- Two of these blocks, face to face, grip the fixed shaft of a hub motor and keep it from turning.
- Shaft: 25 mm in diameter, with two level flats 20 mm apart and 56.6 mm long between shoulders.
- Datum: the upper block's top face, centred over the flats. It bears on a steel hanger, and the shaft's axis lies 25 mm below.
- The hanger has M8 threads at ±23 mm across the shaft and ±17 mm along it, and 5.1 mm locating holes at ±23 and 0.
- Four M8 x 60 screws come from below through both blocks, each pulling with 13 kN.
- Torque: 50 N m peak, both ways. The wheel pushes up with 1,200 N, 64 mm outboard.
- The wheel is fitted from below, by one person.
- Wet floor, detergent. 1,200 blocks a year.

Clamping on the flats carries the torque without a key. At 50 N m the flats, 15 mm wide, push back as a couple about 10 mm apart, so with 5 kN; the screws far exceed that.

The screws set the thickness. Two of them pull 26 kN at 15.5 mm from the flat's edge, which is 403 N m on a section 56 mm long. With 15 mm of 6061-T6 over the flat that is 192 MPa, against a yield of 276. With 12 mm it would be 300, and the block would bend for good.

Each block measures 66 x 56 x 24.7 mm, so 0.6 mm stays open between the halves and the grip falls on the shaft. The slot is 25.2 mm wide, with a 1 mm lead at its mouth.

Two 5 mm pins are pressed through both halves. They hold the blocks on the shaft while the wheel is offered up, and then find the hanger's holes. One shape, milled from flat bar in two set-ups and anodised, serves above and below.

CAD program (FreeCAD, mm):

```python
"""Axle clamp. Two of these squeeze the flats of a hub motor's shaft. Two pins hold them on it while the wheel is offered up, and set its toe in the hanger.
Drawn as the lower block lies: z = 0 is the outer face, and z runs toward the shaft. The upper block is turned over, so that this face is its top, on the hanger."""

import FreeCAD as App
import Part
from FreeCAD import Vector

SIDES = (-1, 1)  # left, right
WHEEL_R = 100
HANGER_Z = 125
AXLE_D = 25
AXLE_FLATS = 20
CLAMP_SIZE = (66, 56, 24.7)
CLAMP_BOLTS = (46, 34)
DOWEL_D = 5


def both(half):
    """The whole outline from its half at positive first coordinates."""
    return half + [(-u, v) for u, v in reversed(half)]


def corners(w, h):
    return [(a * w / 2, b * h / 2) for a in SIDES for b in SIDES]


def across(points, y):
    """Extrudes a side view (x, z) between two values of y."""
    outline = [Vector(u, y[0], v) for u, v in points]
    face = Part.Face(Part.makePolygon(outline + outline[:1]))
    return face.extrude(Vector(0, y[1] - y[0], 0))


def boss(d, span, places):
    """Cylinders between two heights of each point (x, y)."""
    return [Part.makeCylinder(d / 2, span[1] - span[0], Vector(x, y, span[0])) for x, y in places]


DOWEL_HOLES = [(s * CLAMP_BOLTS[0] / 2, 0) for s in SIDES]
CLAMP_LEAD = 1

(w, length, h), half, floor = CLAMP_SIZE, AXLE_D / 2 + 0.1, HANGER_Z - WHEEL_R - AXLE_FLATS / 2
clamp = Part.makeBox(w, length, h, Vector(-w / 2, -length / 2, 0))
clamp = clamp.cut(across(both([(half, floor), (half, h - CLAMP_LEAD), (half + CLAMP_LEAD, h)]), (-length, length)))
clamp = clamp.cut(boss(9, (-1, h + 1), corners(*CLAMP_BOLTS)))
clamp = clamp.cut(boss(DOWEL_D, (-1, h + 1), DOWEL_HOLES))

result = clamp
Part.show(result)
```
